This cover closes the supply side and arc chambers of a three-pole, 600 V circuit breaker at 40 °C and keeps fingers off live metal, between a base rim 43 mm above the panel and a front cover at 63 mm; 100,000 are needed a year. From the middle of the panel screws, with y toward the supply, it holds down a 10 mm crossbar shaft (y −1, height 22.5 mm) and a 5 mm trip bar (y −28.5, height 43 mm), the latter also while the trip cover is off, and stops the crossbar at 36.5 mm height through 10,000 openings. A mechanism 33.1 mm wide rises through its middle, a 2.5 mm square button stem slides at x −7.3, y −22.4, a 6 mm hexagon key reaches terminal screws at y 64 on 30 mm pitch, and two M4 panel screws pass at x ±15, y 56.

Hot-pressed BMC insulates and stands the heat of the arc chambers below. Every well, post and bearing opens up or down, so a plain two-part mould makes the cover without slides.

Two caps reach 17 mm below the rim and close over the crossbar's shaft. Two more hold the trip bar. They stand 7 mm out past the cover's edge, so the bar stays in closed bearings with the trip cover off. Four posts stop the crossbar, two in each outer pole, because the mechanism fills the centre. Landing on both sides keeps the bar from twisting.

The centre well is 34.8 mm wide, which leaves 1.7 mm in all beside the mechanism. At its end a bridge 6 mm thick guides the button's stem in a 2.85 mm square hole.

The key holes are 7.8 × 9.2 mm. A 6 mm key, 6.9 mm over its corners, passes, but a finger doesn't. Lips 3.8 mm deep lap the seam beside live parts and lengthen the path through it.

The model, in build123d:

```python
"""Main cover."""

from math import radians, tan
from build123d import *

CUT = Mode.SUBTRACT
DRAFT = 0.6
PLAY = 0.2
SLOPE = tan(radians(DRAFT))
WIDTH, END, PITCH = 90, 82, 30
POLES, WALLS, SIDES = (-PITCH, 0, PITCH), (-PITCH / 2, PITCH / 2), (-WIDTH / 2, WIDTH / 2)
SEAM = 43
DECK = 63
COVER_SPLIT = -25.5
STEP_Y = 56
MOUNT_D = 4.5
MOUNT_WELL = 8.5
SPIGOT_D, SPIGOT_Z = 7.8, 38  # sleeves that carry the fixing screws across the seam
GROOVE_W, GROOVE_D, END_SCREW_Y = 2, 3.4, 77  # keyhole grooves for phase barriers
SEAL_X, SEAL_D, SEAL_Y = 42, 3, (67, -33)
PILOT = 2.5
CLEAR = 3.2
WELL = 6
FRONT_SCREWS = [(-41, 12), (41, 12)]
MAIN_SCREWS, MAIN_SEAT = [(x, y) for x in (-39.4, 39.4) for y in (-14, 21)], 49
TIE_SCREWS = [(x, -21) for x in (-19.3, 19.3)]
ROOM_W = 24
MAIN_LAPS = (42, 43.5, -9.5, 16.5), (41, 43.5, 25.8, 51.8), (17.5, 19, 25.8, 50), (24.3, 25.8, -19, 22.5), (42, 43.5, 54, 71.5)
LAP_Z = 39.2
PAD_Z = 19.5
LUG_Y = 64
LUG_L = 15
LUG_W = 17.6
BIND_ROOM = 49.5
BULKHEAD = (52.2, 53.7)
CURTAIN_Z = 36.3
SHIELD_L = 8.5
BRIDGE_Z = 45.3
END_SEAT = BRIDGE_Z + 1.6
SHAFT = (-1, 22.5)
SHAFT_D = 10
POST_Y, POST_Z = (11, 17.5), 36.5  # posts of the cover, on which the opening crossbar lands
CHUTE_W = 22
HOOD_Y = 25.6
HOOD_TOP = 46.2
BAR = (-28.5, SEAM)
BAR_D = 5
BAR_CAP = (-32.5, 47.5)
BUTTON = (-7.3, -22.4)
STEM = 2.5
GUIDE, WELL_END = (-19.8, 57), 47  # edge and underside of the bridge that guides the button; the far end of the mechanism's well


def drafted(sketch, zs, mode=Mode.ADD, plane=Plane.XY, edge=0):
    """Extrudes a sketch from level zs[0] to zs[1], narrowing by the draft; edge rounds the far rim."""
    solids = []
    for face in sketch.faces():
        solid = Solid.extrude(face, (0, 0, abs(zs[1] - zs[0])))
        solid = solid.draft(solid.faces().sort_by(Axis.Z)[1:-1], Plane.XY, DRAFT)
        if edge:
            solid = solid.fillet(edge, solid.edges().group_by(Axis.Z)[-1])
        solids.append(plane.offset(zs[0]) * (solid if zs[1] > zs[0] else solid.mirror(Plane.XY)))
    add(solids, mode=mode)


def block(width, ys, zs, xs=(0,), mode=Mode.ADD, r=0, **more):
    """Drafted blocks or pockets, centred on each of xs."""
    with BuildSketch() as plan:
        with Locations([(x, sum(ys) / 2) for x in xs]):
            Rectangle(width, abs(ys[1] - ys[0]))
        if r:
            fillet(plan.vertices(), r)
    drafted(plan.sketch, zs, mode, **more)


def peg(d, places, zs, mode=Mode.ADD, **more):
    """Drafted bosses or wells."""
    with BuildSketch() as plan:
        with Locations(places):
            Circle(d / 2)
    drafted(plan.sketch, zs, mode, **more)


def rod(d, places, zs, mode=Mode.ADD, plane=Plane.XY):
    """Plain cylinders or holes."""
    with BuildSketch(plane.offset(zs[0])) as plan:
        with Locations(places):
            Circle(d / 2)
    extrude(plan.sketch, zs[1] - zs[0], mode=mode)


def case(ys, zs, edge=0):
    """A slab of the case, grooved for phase barriers at its terminal end, ys[1]."""
    e = ys[1] / END
    block(WIDTH, ys, zs, edge=edge)
    wider = 2 * SLOPE * abs(zs[1] - zs[0])
    block(GROOVE_W + wider, (e * END_SCREW_Y, e * (END + 1)), zs[::-1], WALLS + SIDES, CUT)
    peg(GROOVE_D + wider, [(x, e * END_SCREW_Y) for x in WALLS + SIDES], zs[::-1], CUT)


def terminal_cover(e):
    """Key holes and screw wells in the end e of a cover; a tongue behind each lug stops the wire, a curtain before it screens the screw."""
    mounts, screws = [(x, e * STEP_Y) for x in WALLS], [(x, e * END_SCREW_Y) for x in POLES]
    block(WIDTH - 5 + 2 * PLAY, (e * (END - SHIELD_L - PLAY), e * (END + 1)), (SEAM, BRIDGE_Z), mode=CUT)
    block(LUG_W, (e * 57, e * 71), (SEAM, BIND_ROOM), POLES, CUT)
    block(3.5, (e * 61.5, e * 70.5), (SEAM, DECK - 3), [x + s * 7.5 for x in POLES for s in (-1, 1)], CUT, r=1)
    block(LUG_W + 0.5, (e * (BULKHEAD[1] + PLAY), e * (LUG_Y - LUG_L / 2 - PLAY)), (SEAM, PAD_Z + 0.3), POLES)
    block(LUG_W + 0.5, (e * (LUG_Y + LUG_L / 2 + PLAY), e * (END - SHIELD_L - PLAY)), (SEAM, CURTAIN_Z), POLES)
    block(1.6, (e * 61.2, e * 70.8), (SEAM, SEAM - 2.8), WALLS)
    with BuildSketch() as keys:
        with Locations([(x, e * (LUG_Y - 0.7)) for x in POLES]):
            SlotOverall(9.2, 7.8, rotation=90)
    drafted(keys.sketch, (DECK, BRIDGE_Z), CUT)
    peg(WELL + PLAY, screws, (DECK, END_SEAT), CUT)
    rod(CLEAR, screws, (SEAM, END_SEAT), CUT)
    peg(MOUNT_WELL, mounts, (DECK, MAIN_SEAT), CUT)
    peg(SPIGOT_D, mounts, (SEAM, SPIGOT_Z))
    peg(MOUNT_D + 2 * SLOPE * (MAIN_SEAT - SPIGOT_Z), mounts, (MAIN_SEAT, SPIGOT_Z), CUT)
    peg(SEAL_D, [(s * SEAL_X, e * SEAL_Y[0]) for s in (-1, 1)], (DECK, DECK - 6), CUT)


def laps(runs, gap=0, mode=Mode.ADD):
    """Lips of a cover, or their rebates in a base."""
    for x0, x1, y0, y1 in runs:
        block(x1 - x0 + 2 * gap, (y0 - gap, y1 + gap), (SEAM, LAP_Z - gap), (-(x0 + x1) / 2, (x0 + x1) / 2), mode)


with BuildPart() as part:
    case((COVER_SPLIT, END), (SEAM, DECK))
    # Mechanism well, accessory pockets, seats of the arc hoods and stop posts
    for width, *ys, z in ((21, GUIDE[0], 0, SEAM), (34.8, -15.5, 31.3, SEAM), (34.8, -15.5, 43.5, 52), (30.4, 0, WELL_END, SEAM)):
        block(width, ys, (DECK, z), mode=CUT)
    block(20.4, (COVER_SPLIT - 1, GUIDE[0] + 1), (SEAM, GUIDE[1]), mode=CUT)
    block(23, (COVER_SPLIT + 3, 49.5), (DECK, MAIN_SEAT), (-31, 31), CUT, r=1.5)
    peg(WELL, TIE_SCREWS, (DECK, MAIN_SEAT), CUT)
    peg(7, FRONT_SCREWS, (MAIN_SEAT, DECK))
    rod(PILOT, FRONT_SCREWS, (DECK, DECK - 9), CUT)
    peg(CLEAR + 0.1, MAIN_SCREWS + TIE_SCREWS, (MAIN_SEAT, SEAM), CUT)
    block(CHUTE_W, (HOOD_Y - PLAY, BULKHEAD[0]), (SEAM, HOOD_TOP + 0.1), POLES, CUT)
    block(3.2, POST_Y, (SEAM, POST_Z), [x + s * 3.7 for x in POLES[::2] for s in (-1, 1)])
    block(STEM + 0.35, [BUTTON[1] + s * (STEM + 0.35) / 2 for s in (-1, 1)], (DECK, GUIDE[1]), [BUTTON[0]], CUT)
    # Bearing caps of the crossbar, and of the trip bar, which is calibrated with the trip cover off
    block(6.3, (SHAFT[0] - 5.15, SHAFT[0] + 5.15), (SEAM, SHAFT[1] + 3.5), (-20.6, 20.6))
    block(PITCH - ROOM_W, (BAR_CAP[0], COVER_SPLIT + 1), (SEAM, BAR_CAP[1]), WALLS)
    rod(SHAFT_D + PLAY, [SHAFT], (-PITCH, PITCH), CUT, Plane.YZ)
    rod(BAR_D + PLAY, [BAR], (-PITCH, PITCH), CUT, Plane.YZ)
    laps(MAIN_LAPS)
    terminal_cover(1)

result = part.part
```
